Closes a robotic mower's electronics housing and carries its controls. Datum: ground, centre line; x forward, y left, z up, in mm.
- Housing rim: z 160, along (384, ±94), (322, ±94), (280, ±138), (-103, ±138), with corner radii of 12, 20, 25 and 22, under a 4 mm soft cord. Sixteen pillars for 4.2 mm screws end at z 163, 9.5 outside that line, at most 116 apart.
- Battery: 64 x 78 at x -50, top at z 198, pulled out upward. Its hatch stands on z 181, with a foam gasket round the opening and four M4 screws at x -80 and -20, y ±53.
- Antenna: 90 across at x 324, foot at z 218, three M4 threads on a 40 circle.
- Height screw: x 215, 20 mm journal from z 203 to 234; hangs on the lid with 45 N in shocks. Its knob's detent is a 4 x 4 press-in plunger, 19.5 behind the axis, with its collar on z 238.8.
- Panel board: upper face z 220.6. Keys: four of 12 mm at x 52, pitch 18. Display: 24 x 52 at x 97.
- Stop unit: stands on z 232 at x 150.
- Flap: 3 mm pins at x 246, z 255.5, y ±52.5. Shut, it rests on z 236.5 at (12, ±54), over 6 x 3 magnets.
- Body: rests on z 185 at (-118, ±104), held by a 4.2 mm screw from below at each place.
- On the dome, z 178: M12 sockets for the body's two leads, nose (-22, 82) and rain sensor (-58, 82), and for the charging lead (356, -64); breather vent at (-40, -104).
- IP55; 20,000 a year.

The lid has to seal a long rim and hold its fittings at several heights. One ABS moulding does both, with 2.6 mm walls that step up from the rim to a low dome at z 178 and a console at z 232.

The underside lies at z 163, so the cord is squeezed from 4 to 3 mm, a quarter. Two lips straddle the housing's wall and reach 3 mm below its rim, which keeps the cord in place. The flange runs 15 mm outside the wall line to take the screws.

The battery passes through an opening with a collar beneath it. The antenna stands on a round pedestal.

The height screw runs in a tube with a bore of 20.3 mm at its upper end. Ribs under the console lead its thrust to the side walls. Small nibs hold the cord while the lid is handled. Everything draws vertically except the flap's pin holes, which two side pins form.

CAD program (CadQuery, mm):

```python
"""Lid."""

import math
import cadquery as cq

WALL = 2.6  # wall of the inner mouldings
DRAFT, BOSS_DRAFT = 0.7, 1  # of walls and of bosses, degrees
COVE = 1.4
CLEAR = 4.6
SMALL_PILOT = 2.3
SMALL_BOSS = 6.2
HINGE_X, HINGE_Z, HINGE_Y, FLAP_OPEN = 246, 255.5, 52.5, 70
KNUCKLE = [(-9, 14), (-9, -14), (2, -14), (22, 0), (22, 14)]  # from the side, about the pin; its sloping edge is the open stop
LUG_Y, HINGE_PIN = 4.5, (3, 14)  # a lug stands on each side of a knuckle
TUB_PLAN = [(384, 94, 12), (322, 94, 20), (280, 138, 25), (-103, 138, 22)]  # middle of the wall
WALL_TOP = 160
LID_Z = 163
LID_SCREWS = [(393.5, 52), (314, 116.2), (250, 147.5), (150, 147.5), (50, 147.5), (-66, 147.5), (-112.5, 84), (-112.5, 52)]
REAR_TOWER = (-118, 104)
REAR_TOWER_Z = 185
CONSOLE_Z, CONSOLE_HALF, CONSOLE_FRONT, DOME_Z = 232, 66, 271, 178
BAY_X = -50
BAY_SIZE = (65, 79)
BAY_TOP = 181
HATCH_SCREWS = [(-80, 53), (-20, 53)]
ANTENNA_X, ANTENNA_Z, ANTENNA_PCD = 324, 218, 40
SOCKETS = {"nose": (-22, 82), "rain": (-58, 82), "charge": (356, -64)}  # the body's two are reached under the flap
VENT_AT = (-40, -104)
PANEL_AT = (96, 0, 219)
PANEL_HOLES = [(-62, 22), (-22, 22), (26, 38)]
KEY_X, KEY_PITCH, KEYS, KEY_D = 52, 18, 4, 12
DISPLAY_X, DISPLAY, DISPLAY_BORDER = 97, (24, 52), 4
STOP_X = 150
STOP_EAR, STOP_SPRING_Y, STOP_SPRING = (-30, 56), 26, (12, 0.8, 24, 38)
FLAP_RESTS, FLAP_REST_Z = (12, 54), 236.5
DISC_X = 215
CUT_TRAVEL = 15
THREAD_LEAD = 40
KNOB_Z = 234
KNOB_D = 54
DETENT_R = 19.5
DETENT_Z = 240
KNOB_TURN = 360 * CUT_TRAVEL / THREAD_LEAD  # each way


def sides(places):
    """Each place on the left, then its twin on the right."""
    return [(x, side * y, *rest) for x, y, *rest in places for side in (1, -1)]


def whole(half):
    """A closed plan from its left half, which runs from the front to the rear."""
    return half + [(x, -y, r) for x, y, r in reversed(half) if y]


def rect(length, width, radius=0.0, at=(0, 0)):
    return [(at[0] + i * length / 2, at[1] + k * width / 2, radius) for i, k in ((1, 1), (-1, 1), (-1, -1), (1, -1))]


def lean(height, draft=DRAFT):
    return abs(height) * math.tan(math.radians(draft))


def outline(corners, z=0.0, grow=0.0):
    """A wire through counter-clockwise corners (x, y, radius), moved outward by grow."""
    points, turns = [cq.Vector(c[0], c[1], z) for c in corners], []
    for k, corner in enumerate(corners):
        u, v = (points[k] - points[k - 1]).normalized(), (points[(k + 1) % len(points)] - points[k]).normalized()
        angle = math.atan2(u.cross(v).z, u.dot(v))
        tip = points[k] + (u + v).cross(cq.Vector(0, 0, 1)) * (grow / (1 + u.dot(v)))
        radius = max(corner[2] + grow * math.copysign(1, angle), 0.2) if corner[2:] and corner[2] else 0
        reach = radius * abs(math.tan(angle / 2))
        turns.append((tip - u * reach, u, tip + v * reach))
    edges = []
    for (start, way, end), following in zip(turns, turns[1:] + turns[:1]):
        if (end - start).Length > 1e-6:
            edges.append(cq.Edge.makeTangentArc(start, way, end))
        if (following[0] - end).Length > 1e-6:
            edges.append(cq.Edge.makeLine(end, following[0]))
    return cq.Wire.assembleEdges(edges)


def lofted(*sections):
    """A solid ruled through outlines, each given as (corners, z) or (corners, z, grow)."""
    return cq.Solid.makeLoft([outline(*s) for s in sections], True)


def slab(corners, z0, z1, grow=0.0, draft=DRAFT):
    """An outline drawn from z0 to z1; it narrows by the draft on the way."""
    return lofted((corners, z0, grow), (corners, z1, grow - lean(z1 - z0, draft)))


def turned(profile):
    """A profile of (r, z) or (r, z, radius) revolved about the z axis."""
    wire = outline(profile).moved(cq.Plane.XZ().location)
    return cq.Workplane("XZ").add(wire).toPending().revolve(360, (0, 0), (0, 1)).val()


def peg(d, z0, z1, draft=BOSS_DRAFT):
    """A boss of diameter d at its free end z1, with draft back to its root z0."""
    return turned([(0, z0), (d / 2 + lean(z1 - z0, draft), z0), (d / 2, z1), (0, z1)])


def post(d, z0, z1, draft=BOSS_DRAFT, cove=COVE / 2):
    """A peg that stands on a flat wall at z0, with a cove round its root."""
    root, sunk = d / 2 + lean(z1 - z0, draft), z0 - math.copysign(0.5, z1 - z0)
    return turned([(0, sunk), (root + cove + 0.1, sunk), (root + cove + 0.1, z0), (root, z0, cove), (d / 2, z1), (0, z1)])


def bore(d, z0, z1, draft=0.0):
    """A hole from its mouth z0 to its floor z1, where it has the diameter d."""
    return peg(d, z0, z1, draft)


def pilot(d, z0, z1):
    """The drafted core hole of a thread-forming screw, from its mouth z0 to its floor z1."""
    return bore(d + 0.05 - 2 * lean(z1 - z0), z0, z1, DRAFT)


def placed(solid, places):
    """A copy of the solid at each place."""
    return cq.Workplane("XY").pushPoints(places).eachpoint(lambda loc: solid.moved(loc), True)


def corners_of(part, z, inside=True):
    """The sharp inside or outside corners of a solid that lie level at the height z."""
    solid = part.val()

    def wanted(edge):
        if any(abs(edge.positionAt(t).z - z) >= 0.01 for t in (0, 0.5, 1)):
            return False
        faces = edge.ancestors(solid, "Face").Faces()
        if len(faces) != 2:
            return False
        middle = edge.positionAt(0.5)
        turn = faces[0].normalAt(middle) - faces[1].normalAt(middle)
        return turn.Length > 0.3 and solid.isInside(middle + turn * 0.05) == inside

    return part.edges().filter(wanted)


TUB = whole(TUB_PLAN)


def board_holes(at, holes):
    return [(at[0] + x, at[1] + y) for x, y in sides(holes)]


SEAL_NIBS = [(x, TUB_PLAN[-1][1]) for x in (-70, 40, 150, 260)] + [(356, TUB_PLAN[0][1])]
KEY_PLACES = [(KEY_X, (k - (KEYS - 1) / 2) * KEY_PITCH) for k in range(KEYS)]
INSERT_HOLE = 5
HATCH_OPENING = rect(*BAY_SIZE, 4, (BAY_X, 0))
TUBE_Z = 203  # lower end of the height screw's bearing
PLUNGER, PLUNGER_Z = (4, 4, 3), DETENT_Z - 1.2  # body's diameter and length under its collar, ball

top = LID_Z + WALL
rooms = [(TUB, top, DOME_Z, -3, 12), (rect(112, 2 * CONSOLE_HALF - 4, 8, (BAY_X + 11, 0)), DOME_Z - WALL, BAY_TOP, 0, 1.5),
         (rect(CONSOLE_FRONT - 2, 2 * CONSOLE_HALF, 6, (CONSOLE_FRONT / 2 + 1, 0)), DOME_Z - WALL, CONSOLE_Z, 0, 2)]
antenna = [(ANTENNA_X, 0)]

lid = cq.Workplane(obj=slab(TUB, LID_Z, top, grow=15))
for plan, z0, z1, grow, draft in rooms:
    lid = lid.union(slab(plan, z0, z1, grow, draft))
lid = lid.union(placed(peg(96, DOME_Z, ANTENNA_Z, draft=2), antenna))
for z in (DOME_Z, ANTENNA_Z, CONSOLE_Z):
    lid = corners_of(lid, z, inside=False).fillet(3)
for z in (top, DOME_Z, BAY_TOP):
    lid = corners_of(lid, z).fillet(WALL / 2)
for plan, z0, z1, grow, draft in rooms:
    lid = lid.cut(slab(plan, z0 - WALL, z1 - WALL, grow - WALL + lean(WALL, draft), draft))
lid = lid.cut(placed(bore(96 - 2 * WALL, DOME_Z - WALL, ANTENNA_Z - WALL, draft=2), antenna))
for z in (DOME_Z, BAY_TOP, ANTENNA_Z, CONSOLE_Z):
    lid = corners_of(lid, z - WALL).fillet(WALL / 2)

towers = sides([REAR_TOWER])
lid = lid.union(placed(slab(rect(22, 22, 9, (1, 0)), LID_Z, top), towers))
lid = lid.union(placed(post(14, top, REAR_TOWER_Z), towers))

lid = lid.cut(placed(bore(12, ANTENNA_Z - WALL, ANTENNA_Z), antenna))  # the lead's plug passes
o_ring_rib = turned([(25.2, ANTENNA_Z - WALL - 6), (26.8, ANTENNA_Z - WALL - 6), (27, ANTENNA_Z - WALL), (25, ANTENNA_Z - WALL)])
lid = lid.union(placed(o_ring_rib, antenna))  # a rib under the O-ring
lid = lid.cut(
    cq.Workplane("XY", origin=(ANTENNA_X, 0, ANTENNA_Z - WALL))
    .polarArray(ANTENNA_PCD / 2, 0, 360, 3)
    .circle(4.5 / 2)
    .extrude(WALL)
)
lid = corners_of(lid, ANTENNA_Z - WALL).fillet(COVE / 2)


# ribs take the height screw's thrust and the hinge's load to the console's walls
def rib(length):
    return lofted((rect(length, 1.9), CONSOLE_Z - WALL), (rect(length, 1.4), TUBE_Z + 6))


ribs = cq.Workplane("XY")
for angle in (60, 90, 120):
    ribs = ribs.union(rib(160).rotate((0, 0, 0), (0, 0, 1), angle).translate((DISC_X, 0, 0)))
ribs = ribs.union(placed(rib(60), sides([(DISC_X + 30, HINGE_Y)])))
ribs = ribs.intersect(slab(*rooms[-1][:3], grow=-WALL / 2, draft=rooms[-1][4]))
lid = lid.union(ribs)

# groove for the seal
groove = cq.Workplane(obj=slab(TUB, LID_Z, LID_Z - 6, grow=2.7, draft=-1)).cut(slab(TUB, LID_Z, LID_Z - 6, grow=-2.7, draft=1))
lips = (
    cq.Workplane(obj=slab(TUB, LID_Z, LID_Z - 6, grow=4.4, draft=1))
    .cut(slab(TUB, LID_Z, LID_Z - 6, grow=-4.4, draft=-1))
    .cut(groove)
)
lid = lid.union(lips)
lid = corners_of(lid, LID_Z).fillet(0.5)
nibs = [(x, y + dy) for x, y in sides(SEAL_NIBS) for dy in (2.65, -2.65)]
lid = lid.union(placed(peg(1.5, LID_Z, WALL_TOP + 0.4), nibs))  # they keep the seal in while the lid is handled

lid = lid.cut(placed(bore(CLEAR, LID_Z, top), sides(LID_SCREWS)))
lid = lid.cut(placed(bore(9.4, LID_Z, REAR_TOWER_Z - WALL, draft=1), towers))
lid = lid.cut(placed(bore(CLEAR, REAR_TOWER_Z - WALL, REAR_TOWER_Z), towers))
lid = lid.cut(placed(bore(12.2, DOME_Z - WALL, DOME_Z), [*SOCKETS.values(), VENT_AT]))

# battery opening, with a collar under it; the pack stands proud of it, so that a hand can grip it
lid = lid.union(slab(HATCH_OPENING, BAY_TOP - WALL, BAY_TOP - 12, grow=3))
lid = corners_of(lid, BAY_TOP - WALL).fillet(COVE / 2)
lid = lid.cut(slab(HATCH_OPENING, BAY_TOP, BAY_TOP - 12, grow=1.2, draft=1))
lid = lid.union(placed(peg(10, BAY_TOP - WALL, BAY_TOP - 10), sides(HATCH_SCREWS)))
lid = lid.cut(placed(bore(INSERT_HOLE, BAY_TOP, BAY_TOP - 8), sides(HATCH_SCREWS)))

# console: keys, display, panel board, stop housing, flap
lid = lid.cut(placed(bore(KEY_D + 0.6, CONSOLE_Z - WALL, CONSOLE_Z), KEY_PLACES))
window = rect(*DISPLAY, 2, (DISPLAY_X, 0))
lid = lid.cut(slab(window, CONSOLE_Z - WALL, CONSOLE_Z))
lid = lid.cut(slab(window, CONSOLE_Z - 1, CONSOLE_Z, grow=DISPLAY_BORDER + 0.15, draft=-2))

panel_screws = board_holes(PANEL_AT, PANEL_HOLES)
lid = lid.union(placed(peg(SMALL_BOSS - 0.4, CONSOLE_Z - WALL, PANEL_AT[2] + 1.6), panel_screws))
lid = lid.cut(placed(pilot(SMALL_PILOT, PANEL_AT[2] + 1.6, CONSOLE_Z - 2.4), panel_screws))

stop_screws = sides([(STOP_X + STOP_EAR[0], STOP_EAR[1])])
lid = lid.union(placed(peg(SMALL_BOSS - 0.4, CONSOLE_Z - WALL, CONSOLE_Z - 10), stop_screws))
lid = lid.cut(placed(pilot(SMALL_PILOT, CONSOLE_Z, CONSOLE_Z - 8), stop_screws))
spring_peg = lofted((rect(STOP_SPRING[0] - 2.2, 1.6), CONSOLE_Z), (rect(STOP_SPRING[0] - 3.6, 1.4), CONSOLE_Z + 7))
for angle in (0, 90):  # pegs in the springs
    lid = lid.union(placed(spring_peg.rotate((0, 0, 0), (0, 0, 1), angle), sides([(STOP_X, STOP_SPRING_Y)])))

lid = lid.union(placed(peg(9.4, CONSOLE_Z - 1, FLAP_REST_Z), sides([FLAP_RESTS])))
lid = lid.cut(placed(bore(6.1, FLAP_REST_Z, FLAP_REST_Z - 3), sides([FLAP_RESTS])))


def lug_plan(length):
    return rect(length, 4, 0, (3.8 - length / 2, 0))


lug = lofted((lug_plan(18), CONSOLE_Z, 0.35), (lug_plan(8), HINGE_Z + 1.6, 0.05), (rect(4, 4), HINGE_Z + 3.6))
lid = lid.union(placed(lug, sides([(HINGE_X, HINGE_Y - LUG_Y), (HINGE_X, HINGE_Y + LUG_Y)])))

swing = math.radians(-FLAP_OPEN)
heel, toe = [
    cq.Vector(x * math.cos(swing) - y * math.sin(swing), x * math.sin(swing) + y * math.cos(swing), 0) for x, y in KNUCKLE[2:4]
]
crest, foot = heel + (toe - heel) * 0.7, heel + (toe - heel) * ((CONSOLE_Z - HINGE_Z - heel.y) / (toe.y - heel.y))
ramp = lofted((rect(foot.x + 2, 5.4, 0, (foot.x / 2 - 1, 0)), CONSOLE_Z), (rect(1, 5.2, 0, (crest.x - 0.5, 0)), HINGE_Z + crest.y))
lid = lid.union(placed(ramp, sides([(HINGE_X, HINGE_Y)])))  # the open flap's knuckles land on these ramps
lid = lid.cut(
    cq.Workplane("XZ", origin=(HINGE_X, HINGE_Y + 8, HINGE_Z)).circle((HINGE_PIN[0] - 0.05) / 2).extrude(2 * (HINGE_Y + 8))
)

# bearing of the height screw, with a tick for each millimetre of cut
disc = [(DISC_X, 0)]
lid = lid.union(placed(peg(25.6, CONSOLE_Z - WALL, TUBE_Z), disc))
lid = lid.union(placed(peg(26, CONSOLE_Z, KNOB_Z), disc))
lid = lid.cut(placed(bore(20.3, TUBE_Z, KNOB_Z, draft=0.5), disc))
for length, count in ((3, 2 * CUT_TRAVEL + 1), (6, 2 * CUT_TRAVEL // 5 + 1)):
    tick = slab(rect(length, 1.2), CONSOLE_Z, CONSOLE_Z - 0.4, draft=10)
    lid = lid.cut(
        cq.Workplane("XY")
        .polarArray(KNOB_D / 2 + 1.5 + length / 2, -KNOB_TURN, 2 * KNOB_TURN, count)
        .eachpoint(lambda loc: tick.moved(loc), True)
        .translate((DISC_X, 0, 0))
    )
detent = [(DISC_X - DETENT_R, 0)]
lid = lid.union(placed(peg(7.4, CONSOLE_Z, PLUNGER_Z), detent))
lid = lid.cut(placed(bore(PLUNGER[0] - 0.05, PLUNGER_Z, PLUNGER_Z - PLUNGER[1] - 0.5), detent))

result = lid
```
